This link carries a robot's wrist, tool and 3 kg payload from the elbow, whose drive can put 87 N m into it; 100 are needed a year. Its datum is the elbow axis at the link's open end, z along that axis away from the elbow joint and x toward the wrist; all of it must stay at z > 0 to fold past the upper arm. The elbow's output flange, 73.9 mm across, enters to z = 11 and has six radial M4 threads at z = 5.5; an 80.5 mm silicone band, 10.5 wide and 2 thick, hides those screws. At the other end the wrist housing's neck, 70 outside with a 61 mm bore 9 deep, starts at x = 354 on the line z = 41 and brings six radial M3 screws 4.5 mm in; in each set of six, two screws point along y. Thin leads run through, and a 44.5 mm foam disc is pressed into the wrist end.

The leads need a hollow from end to end, with a right-angle turn at the elbow. That makes it a cored sand casting in A356; a cutter could not reach round the turn.

An 84 mm knuckle with a domed end sits on the elbow axis. From it a round tube leaves at z = 41 and tapers from 56 to 44 mm, since the bending load falls toward the wrist, then widens to 70 mm to meet the neck. Walls are 4 mm, except in the flare at the wrist: there they thin to 3.5 mm near x = 290, then thicken to 13.5 mm at the spigot's root, which the foundry must feed. Where the tube leaves the knuckle, 87 N m gives 87,000 / 7,900 = 11 MPa.

At the elbow a 74 mm socket slips over the flange. Its outside is cut back by 1.2 mm, so the band has a seat. At the wrist a spigot with a 9 mm wall gives the M3 screws full thread, and its 43 mm bore squeezes the foam disc.

Only socket, band seat, spigot and their holes are machined. The rest is painted as cast.

The model, in CadQuery:

```python
"""Forearm."""

import cadquery as cq

CLEAR = {3: 3.4, 4: 4.5}
SINK = 0.3  # countersunk heads lie this far under the surface
LEAD = 0.5  # lead-in chamfer
SLIP = 0.08  # play of a spigot
FOREARM = 400
ELBOW_FACE, FOREARM_PLANE = 41, -1  # the elbow joint's face and the tube's axis, to the side of the robot's upright first axis
GAP = 1
BAND_SEAT = 1.2

ELBOW_OD, ELBOW_D, ELBOW_DEPTH, ELBOW_M, ELBOW_N = 84, 74, 11, 4, 6
WRIST_OD, WRIST_D, WRIST_DEPTH, WRIST_M, WRIST_N = 70, 61, 9, 3, 6
NECK_L = 46
LINK_WALL, SPIGOT_WALL = 4, 9
FORE_L, FORE_Z, FORE_DOME, FORE_TOP = FOREARM - NECK_L, ELBOW_FACE - GAP - FOREARM_PLANE, 30, 74
FORE_ROWS = [(0, 56), (50, 56), (120, 52), (200, 46), (260, 44), (305, 51), (FORE_L, WRIST_OD)]
FORE_SPIGOT = cq.Plane(origin=(FORE_L, 0, FORE_Z), xDir=(0, 0, 1), normal=(1, 0, 0))


def radial(plane, d, n, z, tool):
    """Copies of a tool that looks outward along +x, spread round the plane's normal."""
    return (
        cq.Workplane(plane)
        .workplane(offset=z)
        .polarArray(d / 2, 180 / n, 360, n)
        .eachpoint(lambda place: tool.val().moved(place), True)
    )


def bored(d, depth):
    return cq.Workplane("YZ", origin=(LEAD, 0, 0)).circle(d / 2).extrude(-(depth + LEAD))


def countersunk(m, depth):
    rim, hole = 1.12 * m + SINK, CLEAR[m] / 2
    return (
        cq.Workplane("XY")
        .polyline([(LEAD, 0), (LEAD, rim + LEAD), (hole - rim, hole), (-depth, hole), (-depth, 0)])
        .close()
        .revolve(360, (0, 0), (1, 0))
    )


def fore_body(rows, d, low, top, dome):
    """The knuckle on the elbow's axis, and the tapering tube that leaves it."""
    tube = (
        cq.Workplane("XY", origin=(0, 0, FORE_Z))
        .spline([(x, across / 2) for x, across in rows])
        .lineTo(rows[-1][0], 0)
        .lineTo(rows[0][0], 0)
        .close()
        .revolve(360, (0, 0), (1, 0))
    )
    knuckle = (
        cq.Workplane(cq.Plane(origin=(0, 0, 0), xDir=(-1, 0, 0), normal=(0, 1, 0)))
        .moveTo(0, low)
        .lineTo(d / 2, low)
        .lineTo(d / 2, top - dome)
        .tangentArcPoint((d / 2 - dome, top), relative=False)
        .lineTo(0, top)
        .close()
        .revolve(360, (0, 0), (0, 1))
    )
    return tube.union(knuckle)


def fore_room(reach=15):
    bore = WRIST_D - 2 * SPIGOT_WALL
    rows = [*[(x, d - 2 * LINK_WALL) for x, d in FORE_ROWS[:-1]], (FORE_L - 5, bore)]
    room = fore_body(rows, ELBOW_OD - 2 * LINK_WALL, ELBOW_DEPTH + 4, FORE_TOP - LINK_WALL, FORE_DOME - LINK_WALL)
    elbow_end = (
        cq.Workplane("XY", origin=(0, 0, -reach))
        .circle(ELBOW_D / 2 - 2.5)
        .extrude(reach + ELBOW_DEPTH + 5)
    )
    wrist_end = cq.Workplane(FORE_SPIGOT).workplane(offset=-5).circle(bore / 2).extrude(reach + 5)
    return room.union(elbow_end).union(wrist_end)


spigot = (
    cq.Workplane(FORE_SPIGOT)
    .circle((WRIST_D - SLIP) / 2)
    .extrude(WRIST_DEPTH - 0.3)
    .faces(">X")
    .edges()
    .chamfer(LEAD)
)

# Bore, band seat and screw holes of the elbow's socket
seat_d = ELBOW_OD - 2 * BAND_SEAT  # the diameter that the socket's screws are sunk into
socket_bore = (
    cq.Workplane("XZ")
    .polyline([
        (0, -1),
        (ELBOW_D / 2 + LEAD + 1, -1),
        (ELBOW_D / 2, LEAD),
        (ELBOW_D / 2, ELBOW_DEPTH),
        (0, ELBOW_DEPTH),
    ])
    .close()
    .revolve(360, (0, 0), (0, 1))
)
band_seat = (
    cq.Workplane("XY", origin=(0, 0, -1))
    .circle((ELBOW_OD + 10) / 2)
    .circle(seat_d / 2)
    .extrude(ELBOW_DEPTH + 1)
)
socket_screws = radial(
    cq.Plane.XY(), seat_d, ELBOW_N, ELBOW_DEPTH / 2, countersunk(ELBOW_M, (seat_d - ELBOW_D) / 2 + 1)
)
spigot_screws = radial(FORE_SPIGOT, WRIST_D, WRIST_N, WRIST_DEPTH / 2, bored(WRIST_M, SPIGOT_WALL + 1))

result = (
    fore_body(FORE_ROWS, ELBOW_OD, 0, FORE_TOP, FORE_DOME)
    .union(spigot)
    .cut(fore_room())
    .cut(socket_bore)
    .cut(band_seat)
    .cut(socket_screws)
    .cut(spigot_screws)
)
```
